The soft foam lid over a toy floatplane's battery needs a positive catch at its front end, which a child can open with a fingertip. This piece is that catch, carried by the lid.

Sizes in mm, y aft from the nose, z up, centred across:
- Lid front: at y 14.8, round in plan with radius 10, leaning 1.5°.
- Bed under the lid: 8.4 wide, to y 22, from z 41 up to z 42.2.
- Opening in the foam body, at z 41: front wall at y 12.8, where it is 8.9 wide; 10.4 wide at y 14.8. It widens downward by 1.5° a side, so the front wall is at y 12.72 at z 38.
- Foam ledge on that front wall, underside at z 38; the space below it reaches forward to y 11.9 and down to z 35.
- Body surface ahead of the lid: z 43.4 at y 9.5, z 44.4 at y 12.8.
- The lid goes on and comes off straight up, with less than 10 N.
- Wet use; 50,000 a year.

A fingertip needs a hard edge and the foam ledge needs a small hard barb, so this is one ABS injection moulding: a tab, a leg and a foot.

The leg is 1.8 mm thick and fills the front of the opening with 0.2 mm of play. Its barb reaches 0.32 mm under the ledge. The foam gives way, so the leg needn't bend. The barb's upper face is a ramp at 30° to the pull, which lets a lift on the tab free it.

The tab is 11 mm wide and stands 1.5 mm clear of the body at its front edge, enough for a nail. With 10 N there, 5.3 mm ahead of the foot, the foot's root sees at most 53 N·mm on 8 × 1.2² / 6 = 1.9 mm³, or 28 MPa, below the 40 MPa or so that ABS bears. Radii of 0.5 mm ease the corners under tab and foot.

The foot runs 7 mm back under the lid as glue area, and the tab's rear edge follows the lid's round nose.

The part in CadQuery (millimetres):

```python
"""Canopy latch."""

import math
import cadquery as cq

DECK = 35  # glue seam between airframe and hull
DRAFT = 1.5
SLOPE = math.tan(math.radians(DRAFT))
SEAT = 41
CANOPY_NOSE = 10  # radius in plan; the tab's rear edge follows it
TAB = (5.5, 9.5, 44.8)  # half width, front edge, underside
TAB_HORN = 1  # its rear corners reach so far round the canopy's nose
LATCH_WALL, LATCH_TIP = 1.8, 1.2  # at the leg, and at the tab's front edge and the foot's root
LATCH_ROOT = 0.5  # radius under tab and foot
LEG_Y, LEG_HALF = 13, (4.4, 5.1)  # the leg fills the nose of the recess: half width at its front and its back
FOOT_L, FOOT_HALF = 7, 4  # glued under the canopy
LEDGE_Z, BARB, BARB_RAMP, LATCH_PLAY = 38, 0.4, 30, 0.2  # the barb snaps under a foam ledge


def canopy_nose(low, high):
    """The round front of the canopy between two heights; it leans in downward by the draft."""
    radii = (CANOPY_NOSE + SLOPE * (z - TAB[2] - LATCH_WALL) for z in (low, high))
    return cq.Workplane(obj=cq.Solid.makeCone(*radii, high - low, cq.Vector(0, LEG_Y + LATCH_WALL + CANOPY_NOSE, low)))


half, front, under = TAB
back, tip = LEG_Y + LATCH_WALL, LEG_Y - LATCH_PLAY - BARB
rise = 1 / math.tan(math.radians(BARB_RAMP))  # the barb's upper face is a ramp, so that a pull on the tab frees it

profile = [
    (front, under + 0.1), (LEG_Y, under), (LEG_Y, LEDGE_Z + LATCH_PLAY * rise),
    (tip, LEDGE_Z - BARB * rise), (tip, LEDGE_Z - BARB * rise - 0.3), (LEG_Y, DECK + 0.5), (back, DECK + 0.5),
    (back, SEAT), (back + FOOT_L, SEAT + 0.15), (back + FOOT_L, SEAT + LATCH_TIP - 0.07), (back, SEAT + LATCH_TIP),
    (back, under), (back + TAB_HORN, under + 0.05), (back + TAB_HORN, under + LATCH_WALL - 0.05),
    (back, under + LATCH_WALL), (front, under + 0.1 + LATCH_TIP),
]
latch = (
    cq.Workplane("YZ")
    .polyline(profile).close()
    .extrude(half, both=True)
    .edges(cq.selectors.NearestToPointSelector((0, LEG_Y, under)) + cq.selectors.NearestToPointSelector((0, back, SEAT)))
    .fillet(LATCH_ROOT)
)

tab = (
    cq.Workplane("XY", origin=(0, 0, under - 0.1))
    .polyline([(0.05 - half, back + TAB_HORN), (-half, back), (0.3 - half, front),
               (half - 0.3, front), (half, back), (half - 0.05, back + TAB_HORN)]).close()
    .extrude(LATCH_WALL + 1)
    .edges("|Z").edges("<Y").fillet(2)
)

side = [(2 * LEG_HALF[0] - LEG_HALF[1], LEG_Y - LATCH_WALL), (LEG_HALF[1], back), (FOOT_HALF, back), (FOOT_HALF - 0.2, back + FOOT_L)]
leg = (
    cq.Workplane("XY", origin=(0, 0, under - 0.1))
    .polyline(side + [(-x, y) for x, y in side[::-1]]).close()
    .extrude(-under)
)

result = latch.intersect(tab.union(leg)).cut(canopy_nose(under - 1, under + LATCH_WALL + 1))
```
